A wire feeder on a robot's forearm needs a housing that keeps hands off its live parts. Positions are from the feed motor's axis and the housing's outer back face. The motor (32 mm pilot, four M4 at (±24, 8) and (±18, −16)) sits behind; a steel plate, 80 × 72 mm, lies inside against the back, carries screwed pivots for the pressure lever at (28, 33) and the tensioner at (−25, −3), and takes the roll forces. Wire runs 15 mm above the axis and 24 mm out, entering at the rear through a guide with an M10 thread. At the front a brass outlet, live at 200 A, rests 12 mm out and takes two M4 screws at (49.5, 26.5) and (62.5, 26.5). Its 21.6 mm neck leaves forward in line with the wire, its welding cable leaves 60° below forward from a screw at (52, 3), and its 10 mm gas elbow leaves through the back at (62, 15). A tensioner's 11 mm stem, 17 mm out, leaves at the top and swings back 18° about its pivot. A steel stand grips the housing between legs 48 mm apart, with M5 bolts at (±40, −33). A door closes the open side down to the stand's outer leg; it swings up about an M4 shoulder screw at (70, 55), rests open on a peg 11 mm ahead of that, and is shut by an M4 thumb screw at (−59, −7). Yearly volume: 400.

The housing is itself the insulation, which rules out sheet metal. Glass-filled PA6 is stiff enough to hold the motor, and moulding forms the bosses, slots and openings in one step. At 400 a year the tool must stay simple, so the shape is an open tray that parts at its rim. One slide makes both the wire inlet and the tensioner's slot. That slot stands open behind the stem, where a 12 mm test finger must be stopped, as the bare wire runs some 40 mm inside. Cut 12 mm wide with the 1° of draft used elsewhere, it would be 12.4 to 13.3 mm wide there and let the finger in. So it is 11.5 mm wide with 0.25° of draft, which keeps it under 11.9 mm over its 40 mm and leaves the stem 0.25 mm a side. The tensioner's 12 mm sleeve doesn't pass it, so the tensioner goes in from the door side, and its knob last.

Walls are 3.5 mm and the back 4 mm, with 1° of draft. Since the steel plate takes the roll forces, the back is only clamped between plate and motor.

The outlet stands on bosses inside the tray, and its cables leave by slots open to the rim, so it can be laid in from the door side. Tubular feet as deep as the tray carry the M5 bolts and take their clamping force. Brass inserts take the screws of outlet and door, because these are undone in service.

CAD program (CadQuery, mm):

```python
"""Feeder housing. x runs forward, y up and z out of the open side; the outer back face lies on z = 0, and the feed motor's axis stands at x = -6, y = 35."""

import math
import cadquery as cq

X, Y, Z = cq.Vector(1, 0, 0), cq.Vector(0, 1, 0), cq.Vector(0, 0, 1)


class Screws:
    """Heads bear on the place; the thread starts grip below."""

    def __init__(self, place, spots, d, length, grip=0):
        self.place, self.spots, self.d, self.length, self.grip = place, spots, d, length, grip


def shift(x=0, y=0, z=0):
    return cq.Location((x, y, z))


def turned(angle):
    return cq.Location((0, 0, 0), (0, 0, 1), angle)


def at(x=0, y=0, z=0, way=Z, turn=0):
    """A place whose z points that way."""
    return cq.Location(cq.Plane((x, y, z), Y if abs(way.x) > 0.9 else X, way)) * turned(turn)


def places(screws):
    return [screws.place * shift(x, y) for x, y in screws.spots]


MIDDLE = [(0, 0)]
CLEARANCE = {3: 3.4, 4: 4.5, 5: 5.5, 6: 6.6, 8: 9, 10: 11, 16: 17.5}
FEEDER_REAR, FEEDER_FRONT, FEEDER_LOW, FEEDER_TOP = -62, 68, 6, 94
FEEDER_PLAN = [(FEEDER_REAR, FEEDER_LOW), (48, FEEDER_LOW), (FEEDER_FRONT, 26), (FEEDER_FRONT, 82), (56, FEEDER_TOP), (-44, FEEDER_TOP), (FEEDER_REAR, 76)]  # at the rim
FEEDER_W, FEEDER_WALL, FEEDER_BACK, FEEDER_R, DOOR_T, MOULD_DRAFT = 48, 3.5, 4, 10, 2, 1
WIRE_Y, WIRE_Z, ROLL_X, ROLL_R = 50, 24, -6, 15
STAND_T = 3
FEEDER_SCREWS, FEEDER_FOOT = Screws(at(z=FEEDER_W + STAND_T), [(-46, 2), (34, 2)], 5, 60, FEEDER_W + 2 * STAND_T), 12
INSERT = (4, 5, 8)
INSERT_BOSS = (11, 12)
DOOR_PIVOT = Screws(at(FEEDER_FRONT - 4, FEEDER_TOP - 4, FEEDER_W), MIDDLE, 4, 7)
DOOR_SCREW = Screws(at(FEEDER_REAR - 3, 28, FEEDER_W + DOOR_T), MIDDLE, 4, 8, DOOR_T)
DOOR_PEG = 6
DOOR_PEG_AHEAD = 11
DOOR_INSERTS = [screw.place * shift(z=-screw.grip) for screw in (DOOR_PIVOT, DOOR_SCREW)]
FEED_MOTOR_AT = at(ROLL_X, WIRE_Y - ROLL_R)
FEED_PILOT = 32
DRIVE_PLATE_Z = 10
FEED_MOTOR_SCREWS = Screws(at(z=8), [(24, 8), (-24, 8), (18, -16), (-18, -16)], 4, 16, 8)
LEVER_Y = WIRE_Y + ROLL_R
LEVER_PIVOT = Screws(at(22, LEVER_Y + 3, DRIVE_PLATE_Z), MIDDLE, 6, 6)
SPRING_X = -31
SPRING_Z = 17
EYE_Y = 32
EYE_PIVOT = Screws(at(SPRING_X, EYE_Y, DRIVE_PLATE_Z), MIDDLE, 4, 6)
PIVOT_RELIEF, PIVOT_RELIEFS = (8, 1.5), [pivot.place * shift(z=FEEDER_BACK - DRIVE_PLATE_Z) for pivot in (LEVER_PIVOT, EYE_PIVOT)]  # in the housing, under the pivots' tips
KNOB_SLOT_AT, KNOB_SLOT = at(SPRING_X + 7, FEEDER_TOP - 5, SPRING_Z, -X), (26, 11.5, 40, 0.25)  # height, width, length, draft; it stays under 12 wide, which stops a finger
INLET_SCREW, INLET_BOSS = Screws(at(FEEDER_REAR - 7, WIRE_Y, WIRE_Z, -X), MIDDLE, 10, 11), 17
OUTLET_AT, OUTLET_FLATS, OUTLET_L = at(FEEDER_FRONT - 31, WIRE_Y, WIRE_Z, X), (7.5, 12), 26
OUTLET_SCREWS = Screws(at(0, OUTLET_FLATS[0], OUTLET_L / 2, Y), [(11.5, 6.5), (11.5, -6.5)], 4, 25, sum(OUTLET_FLATS))
OUTLET_INSERTS = [OUTLET_AT * place * shift(z=-OUTLET_SCREWS.grip) for place in places(OUTLET_SCREWS)]
OUTLET_REST = OUTLET_AT * at(-5, -OUTLET_FLATS[1], 6, Y)
POWER_SCREW, LUG_ANGLE = Screws(at(-12, OUTLET_FLATS[0] + 4, 9, Y), MIDDLE, 8, 16, 4), -60
GAS_PORT = Screws(at(0, -OUTLET_FLATS[1], 19, -Y), MIDDLE, 5, 4)
WALL_SLOTS = [(OUTLET_AT * shift(z=22), 23), (shift(*(OUTLET_AT * POWER_SCREW.place).toTuple()[0]) * turned(LUG_ANGLE) * at(14, 0, 1, X), 22)]  # where each starts, and its width


def outline(points):
    """A sketch through those corners."""
    return cq.Sketch().polygon([*points, points[0]])


def drafted(sketch, place, length, taper=MOULD_DRAFT):
    """Extrudes a sketch along the z of a place."""
    return cq.Workplane("XY").placeSketch(sketch).extrude(length, taper=taper).val().moved(place)


def lug(place, d, ahead, depth):
    """A moulded slot shape, from the place to that far ahead along its x."""
    return cq.Workplane("XY").center(ahead / 2, 0).slot2D(ahead + d, d).extrude(-depth, taper=MOULD_DRAFT).val().moved(place)


def rod(place, d, length):
    """A plain round boss or hole along the z of a place."""
    way = cq.Vector(0, 0, math.copysign(1, length))
    return cq.Solid.makeCylinder(d / 2, abs(length), cq.Vector(0, 0, 0), way).moved(place)


def tapered(place, d, length, draft=MOULD_DRAFT):
    """A moulded boss or hole that has that diameter at z = 0, and widens along its length."""
    way = cq.Vector(0, 0, math.copysign(1, length))
    end = d / 2 + abs(length) * math.tan(math.radians(draft))
    return cq.Solid.makeCone(d / 2, end, abs(length), cq.Vector(0, 0, 0), way).moved(place)


def feeder_skin():
    plan = outline(FEEDER_PLAN).vertices().fillet(FEEDER_R).reset()
    skin = cq.Workplane(obj=drafted(plan, at(z=FEEDER_W), -FEEDER_W)).faces("<Z").edges().fillet(3)
    feet = [(at(x, y, FEEDER_W, turn=90), FEEDER_FOOT, FEEDER_W) for x, y in FEEDER_SCREWS.spots]
    ears = [(place * turned(turn), *INSERT_BOSS) for place, turn in zip(DOOR_INSERTS, (225, 0))]
    for place, d, depth in feet + ears:
        skin = skin.union(lug(place, d, d, depth))
    return (
        skin.union(lug(DOOR_INSERTS[0], DOOR_PEG + 2, DOOR_PEG_AHEAD, FEEDER_BACK))
        .union(rod(DOOR_INSERTS[0] * shift(DOOR_PEG_AHEAD), DOOR_PEG, DOOR_T))
        .union(tapered(INLET_SCREW.place, INLET_BOSS, -9))
    )


def feeder_core():
    """What the core half forms: the room round the outlet's bosses, the slots in the rim, and the holes along the pull."""
    room = outline(FEEDER_PLAN).vertices().fillet(FEEDER_R).reset().wires().offset(-FEEDER_WALL, mode="i").reset()
    core = cq.Workplane(obj=drafted(room, at(z=FEEDER_W), FEEDER_BACK - FEEDER_W)).faces("<Z").edges().fillet(1)
    for place in OUTLET_INSERTS:
        core = core.cut(tapered(place, INSERT_BOSS[0] - 1, -INSERT_BOSS[1]))
    rest = cq.Sketch().rect(3, 10).vertices().fillet(1).reset()
    core = core.cut(drafted(rest, OUTLET_REST, -INSERT_BOSS[1], -MOULD_DRAFT))
    for place, width in WALL_SLOTS:
        high, half = FEEDER_W - place.toTuple()[0][2], width / 2
        slot = outline([(-half, -half), (half, -half), (half + 2.2, high), (-half - 2.2, high)])
        slot = slot.vertices("<Y").fillet(half - 1).reset()
        core = core.union(drafted(slot, place, 18, 0))
    for place in DOOR_INSERTS + OUTLET_INSERTS:
        core = core.union(rod(place, INSERT[1], -INSERT[2] - 1))
    for place in PIVOT_RELIEFS:
        core = core.union(rod(place, PIVOT_RELIEF[0], -PIVOT_RELIEF[1]))
    holes = [(FEED_MOTOR_AT, FEED_PILOT), (OUTLET_AT * GAS_PORT.place, 11), *((FEED_MOTOR_AT * place, CLEARANCE[FEED_MOTOR_SCREWS.d]) for place in places(FEED_MOTOR_SCREWS))]
    for place, d in holes:
        x, y, _ = place.toTuple()[0]
        core = core.union(tapered(at(x, y), d, FEEDER_BACK))
    for x, y in FEEDER_SCREWS.spots:
        core = core.union(tapered(at(x, y), CLEARANCE[FEEDER_SCREWS.d], FEEDER_W, 0.6))
    return core


def feeder_slide():
    """What the slide forms: the tensioner's slot, and the inlet's hole."""
    height, width, length, draft = KNOB_SLOT
    knob_slot = cq.Sketch().rect(height, width).vertices().fillet(2).reset()
    slide = cq.Workplane(obj=drafted(knob_slot, KNOB_SLOT_AT, length, -draft))
    return slide.union(tapered(INLET_SCREW.place * shift(z=-13), 7.5, 13))


result = (
    feeder_skin()
    .cut(feeder_core())
    .cut(feeder_slide())
    .cut(rod(INLET_SCREW.place, INLET_SCREW.d, -INLET_SCREW.length - 1))
)
```
